Lower half of the oil-filled capsule in which a compass card turns. Datum: capsule axis, foot z = 0; mm.

- The foot is cemented to a flat floor, between ribs at R23.1.
- Cover: wall from R22 to R23, joined oil-tight at z 2.0 and centred by the cup.
- Pivot: 1 mm in diameter, 6.3 long, point at z 9.6, upright.
- The card tilts 8° about that point. Its magnet's underside is at z 6.2 and reaches R19.4; its hub, 4 across, ends at z 5.8.
- Below is a rubber diaphragm, R20.5, 0.8 thick, with a rim bead 1.4 high. Its flat side lies at z 1.0 on a ring of R21.8, 1 thick. The bead needs about 20% squeeze, and the middle rises up to 0.9.
- Oil must pass freely between card and diaphragm.
- Silicone oil, -15 to +50 °C.
- 200,000 a year.

The floor has two jobs: to hold the pivot still and to let oil through. Four 3 mm passages give it oil on both sides, so no pressure bends it. They lie at R15, where the diaphragm rises less than at its middle and can't shut them.

Acrylic, injection moulded, withstands silicone oil and welds to a cover of the same material.

The floor is 1.1 mm thick. Its middle is crowned by 0.7 mm, which gives the diaphragm 1.0 mm to rise. The crown falls away from R12 to R18, so the magnet's tip still clears the floor by 0.33 mm at 8°.

A 3 mm post holds the pivot 2 mm deep in a 1.04 mm hole. Under the floor, a gap of 1.1 mm squeezes the 1.4 mm bead by 21%.

A skirt reaches 1.2 mm into the cover with 0.05 mm of play. It centres the cover before the 0.4 mm weld ridge melts.

The part in OpenSCAD (millimetres):

```openscad
/* Capsule cup. Its foot stands at z = 1.6 here, so heights are 1.6 mm more than from the foot. Its skirt centres the cover before the weld. Its floor carries the pivot and has oil on both sides, so no pressure bends it. */

$fn = 96;

DRAFT = 1;
SLOPE = tan(DRAFT);
SNUG = 0.05;
FLOOR = 1.6;
CAPSULE_R = 23;
CAPSULE_WALL = 1;
CUP_TOP = 4.8;
CUP_UNDER = 3.7;
SEAM_Z = FLOOR + 2 * CAPSULE_WALL;
RIDGE_W = 0.6;  // energy directors, which melt into the other piece
RIDGE_H = 0.4;
CROWN_R = 12;  // the floor's middle is raised, to give the diaphragm room
CROWN_FOOT_R = 18;
CROWN_H = 0.7;
PASSAGES = 4;
PASSAGE_R = 15;
PASSAGE_D = 3;
POST_D = 3;
POST_TOP = 6.9;
PIVOT_HOLE = 1.04;
PIVOT_Z = 4.9;
HOLLOW_R = 20.7;
EDGE_ROUND = 0.5;
CLAMP_ROUND = 0.3;
DIAPHRAGM_Z = FLOOR + CAPSULE_WALL;
REBATE_R = CAPSULE_R - CAPSULE_WALL;
ARC_STEP = 6;  // degrees per facet of a fillet
eps = 0.01;

// The profile of an energy director of radius r that stands on height z.
module weld_ridge(r, z) {
    polygon([
        [r - RIDGE_W / 2, z - eps], [r + RIDGE_W / 2, z - eps],
        [r + RIDGE_W / 2, z], [r, z + RIDGE_H], [r - RIDGE_W / 2, z]
    ]);
}

// The radius at height z of a wall that has radius r at the seam.
function capsule_wall(r, z) = r - (z - SEAM_Z) * SLOPE;

// The corner b = [x, y, fillet radius] between its neighbours a and c, as a list of points.
function corner(a, b, c) =
    b[2] == 0 ? [[b.x, b.y]] :
    let (
        r = b[2],
        heading = atan2(b.y - a.y, b.x - a.x),
        turn = (atan2(c.y - b.y, c.x - b.x) - heading + 540) % 360 - 180,
        side = sign(turn),
        setback = r * tan(abs(turn) / 2),
        centre = [b.x, b.y] - setback * [cos(heading), sin(heading)]
            + side * r * [-sin(heading), cos(heading)],
        steps = ceil(abs(turn) / ARC_STEP)
    )
    [for (k = [0 : steps])
        let (h = heading + turn * k / steps)
        centre + side * r * [sin(h), -cos(h)]];

function rounded(points) =
    let (n = len(points))
    [for (i = [0 : n - 1])
        each corner(points[(i + n - 1) % n], points[i], points[(i + 1) % n])];

skirt_r = CAPSULE_R - CAPSULE_WALL - SNUG;
hole_r = PIVOT_HOLE / 2;
post_r = POST_D / 2;
crown_top = CUP_TOP + CROWN_H;

// radius, height, fillet
points = [
    [0, CUP_UNDER + CROWN_H, 0],
    [CROWN_R, CUP_UNDER + CROWN_H, EDGE_ROUND],
    [CROWN_FOOT_R, CUP_UNDER, EDGE_ROUND],
    [HOLLOW_R, CUP_UNDER, EDGE_ROUND],
    [HOLLOW_R, DIAPHRAGM_Z, 0],
    [REBATE_R, DIAPHRAGM_Z, CLAMP_ROUND],
    [REBATE_R, FLOOR, 0],
    [CAPSULE_R, FLOOR, 0],
    [CAPSULE_R, SEAM_Z, 0],
    [skirt_r, SEAM_Z, 0],
    [capsule_wall(skirt_r, CUP_TOP), CUP_TOP, EDGE_ROUND],
    [CROWN_FOOT_R, CUP_TOP, EDGE_ROUND],
    [CROWN_R, crown_top, EDGE_ROUND],
    [post_r, crown_top, EDGE_ROUND],
    [post_r, POST_TOP, 0],
    [hole_r, POST_TOP, 0],
    [hole_r, PIVOT_Z, 0],
    [0, PIVOT_Z, 0]
];

module cup() {
    rotate_extrude() {
        polygon(rounded(points));
        weld_ridge(CAPSULE_R - CAPSULE_WALL / 2, SEAM_Z);
    }
}

// passages to the diaphragm, near its rim, where it can't shut them
module passages() {
    for (i = [0 : PASSAGES - 1])
        rotate(i * 360 / PASSAGES)
            translate([PASSAGE_R, 0, 0])
                cylinder(d = PASSAGE_D, h = POST_TOP);
}

difference() {
    cup();
    passages();
}
```
